Each leg joint of a service robot has a drive on one side. On the other side the outer link needs a short hollow axle that runs in the inner link's bearing. Positions count inward from the outer plate's inner face.

- Outer plate: 12 mm thick, 50 mm bore, four 6.6 mm holes on a 64 mm circle; M6 × 20 screws come from outside.
- Bearing: 40 × 52 × 7 mm, from 24 to 31 mm. Its rings part at a diameter of 43.8 mm.
- A 12 mm cable runs through the axle. Its angled plug, 16 mm wide and 21 mm high, must be threaded through afterwards. A rubber sleeve with a 24 mm bore then lines the outer end, and the cable turns freely in it.
- Radial load at the bearing: 1,200 N, from the body's weight and a side push.
- 150 a year, for three joints in each robot.

The plug decides the bore. Across its corners it measures √(16² + 21²) = 26 mm, so I bore the stub 30 mm and widen both mouths.

Round that bore I turn the stub from C45 bar and blacken it. A 4 mm spigot centres it in the plate. An 80 mm flange, 10 mm thick, is tapped M6 right through; the screws reach 8 mm into it. A neck 43.6 mm across then runs to the bearing. It stays just under the 43.8 mm where the rings part, so its shoulder touches only the inner ring. The journal is 39.97 mm across, a slip fit for retaining compound.

Strength isn't the issue. At the neck's root 1,200 N acts on a lever of 17.5 mm, and the hollow section sees about 3 MPa. The journal is turned first, with its shoulder.

The model, in CadQuery:

```python
"""Idler stub."""

import cadquery as cq

SLIP = 0.03
LEAD_IN = 0.5
BEARINGS = {"6800": (10, 19, 5), "6801": (12, 21, 5), "6802": (15, 24, 5), "6803": (17, 26, 5),
            "6804": (20, 32, 7), "6805": (25, 37, 7), "6807": (35, 47, 7), "6808": (40, 52, 7),
            "6702": (15, 21, 4), "6703": (17, 23, 4), "6704": (20, 27, 4), "6707": (35, 44, 5), "6708": (40, 50, 6)}
PLATE = 12
LINK_X = 68
OUTER_X = 104
HUB_PILOT = 50
STUB_D = 80
STUB_CIRCLE = 64
STUB_BORE = 30
WEB = 10


def turned(profile):
    """Revolves (radius, z) points about z."""
    return cq.Workplane("XZ").polyline(profile).close().revolve(360, (0, 0), (0, 1))


def race(name):
    """The radius at which a ball bearing's rings part."""
    bore, outer, _ = BEARINGS[name]
    return bore / 2 + 0.16 * (outer - bore)


def idler_stub_profile():
    bore, _, width = BEARINGS["6808"]
    spigot, r, c = (HUB_PILOT - SLIP) / 2, (bore - SLIP) / 2, LEAD_IN
    abut, shoulder = round(race("6808") - 0.1, 1), OUTER_X - LINK_X - PLATE
    outside = [(spigot - c, -4), (spigot, c - 4), (spigot, 0), (STUB_D / 2, 0), (STUB_D / 2, WEB), (abut, WEB), (abut, shoulder), (r, shoulder),
               (r, shoulder + width - c), (r - c, shoulder + width)]
    inside = [(STUB_BORE / 2 + 2, -4), (STUB_BORE / 2, -2), (STUB_BORE / 2, shoulder + width - 1), (STUB_BORE / 2 + 1, shoulder + width)]
    return [*outside, *reversed(inside)]


holes = cq.Workplane("XY").polarArray(STUB_CIRCLE / 2, 45, 360, 4).circle(6 / 2).extrude(WEB)
stub = turned(idler_stub_profile()).cut(holes)

result = stub
```
